The last axis of a robot arm turns in a single crossed roller bearing, 25 × 41 × 8, sunk flush into the underside of a plate. Something has to hold its outer ring in.

Datum: the bearing's axis on the plate's underside.
- The inner ring turns, with a 30 mm round nut below it, 4 mm high.
- On one side a motor housing stands against the plate, its wall at y = −21.75. On the other side an arm's face is at y = 28.
- The plate can be tapped 4.5 mm deep.
- The hand can tilt the bearing with up to 11.6 N m.
- Space below is tight, and screw heads mustn't stand out.
- Twelve are needed each year.

Tilting 11.6 N m over the ring's 41 mm pulls with about 280 N at one side, so the keeper should hold nearly all the way round. It is a flat ring of 2.5 mm 6061, cut from sheet.

The 36 mm hole overlaps the outer ring by 2.5 mm and clears the turning nut by 3 mm. The outside, 55.6 mm, stays 0.2 mm short of the arm's face. On the motor's side the ring is cut off straight, 0.3 mm from the housing.

Six M2.5 countersunk screws sit on a radius of 24.3 mm, outside the bearing's seat. They are 54° apart, with a gap of 90° at the cut side, where the circle runs off the piece. Their heads end flush with the sheet.

CAD program (CadQuery, mm):

```python
"""Bearing keeper. The bearing's axis is z; the plate's underside is at z = 38, and the keeper lies below it, down to z = 35.5."""

import cadquery as cq

HEAD_Z = 38
TOOL_GEARS = (0.5, 11, 164)
TOOL_MOTOR_AT = (0, -TOOL_GEARS[0] * sum(TOOL_GEARS[1:]) / 2)
TOOL_MOTOR_W = 44
KEEPER_T = 2.5
CLEARANCES = {2: 2.4, 2.5: 2.9, 3: 3.4, 4: 4.5, 5: 5.5, 6: 6.6, 8: 9, 10: 11}

keeper = (
    cq.Workplane("XY", origin=(0, 0, HEAD_Z - KEEPER_T))
    .circle(55.6 / 2)
    .circle(18)
    .extrude(KEEPER_T)
)

# flat beside the motor
flat_y = TOOL_MOTOR_AT[1] + TOOL_MOTOR_W / 2 + 0.3
keeper = keeper.cut(
    cq.Workplane("XZ", origin=(0, flat_y, HEAD_Z)).rect(60, 20).extrude(10)
)

# bolts, countersunk from below
underside = cq.Plane(origin=(0, 0, HEAD_Z - KEEPER_T), xDir=(-1, 0, 0), normal=(0, 0, -1))
keeper = (
    keeper.copyWorkplane(cq.Workplane(underside))
    .polarArray(24.3, -45, 270, 6)
    .cskHole(CLEARANCES[2.5], 2 * 1.12 * 2.5, 90)  # ISO 10642 head
)

result = keeper
```
